- Closes the open side of a robotic mower's hollow caster wheel, so that grass can't pack round the circlip on its axle.
- Datum: the wheel's open rim, z 0, on the wheel's axis, z outward; mm.
- Rim: PA6, 73.8 outside diameter, 69.2 inside. A bead inside narrows it to 68.2, between 1.5 and 2.1 deep.
- The axle's end stands out to z 1 and does not turn with the wheel.
- The wheel's far side rounds off at R8.5 to a flat face 58 across; this side should look and roll the same.
- It rolls over stones and scrapes kerbs, always damp.
- Fitted without tools or fasteners; 40,000 a year.

The cap is part of the running surface when the mower leans or scrapes a kerb, so it needs a tough, wear-resistant plastic. PA6 does that and is springy enough for a snap fit. Damp swells it by about 1%, or 0.7 mm across the skirt, but the wheel is PA6 too and grows with it, so the fit stays.

Its shoulder rounds off at R8.5 from the wheel's diameter to the flat face, so there is no sharp edge to dig into the turf. The face is about 2.5 mm thick and stands 8.2 mm out. Inside, that leaves more than 4 mm to the end of the fixed axle.

A skirt reaches 5 mm into the rim. Its own bead, 69 mm across, passes the wheel's 68.2 mm bead and sits behind it, holding 0.4 mm all round. The skirt's tip is tapered to lead it in.

The bead is an undercut, so two side cores form it. The rest of the cap leaves the tool along its axis.

CAD program (build123d, mm):

```python
"""Caster cap. Snaps behind the bead in the wheel's rim and covers the clip."""

from build123d import *

CASTER_R = 38.5

edge = CASTER_R - 1.6
with BuildPart() as cap:
    with BuildSketch(Plane.XZ):
        with BuildLine():
            RadiusArc((edge, 1), (29, 7), -8.5)
            Polyline((29, 7), (19, 7.2), (18.6, 8), (0, 8.2), (0, 5.7), (28.5, 4.6), (edge - 5.4, 3.2), (edge - 4.5, 1), (edge - 4.3, -5), (edge - 3.1, -5), (edge - 2.4, -3.2), (edge - 2.4, -2.55),
                     (edge - 2.9, -2.05), (edge - 2.9, 0), (edge, 0), (edge, 1))
        make_face()
    revolve(axis=Axis.Z)

result = cap.part
```
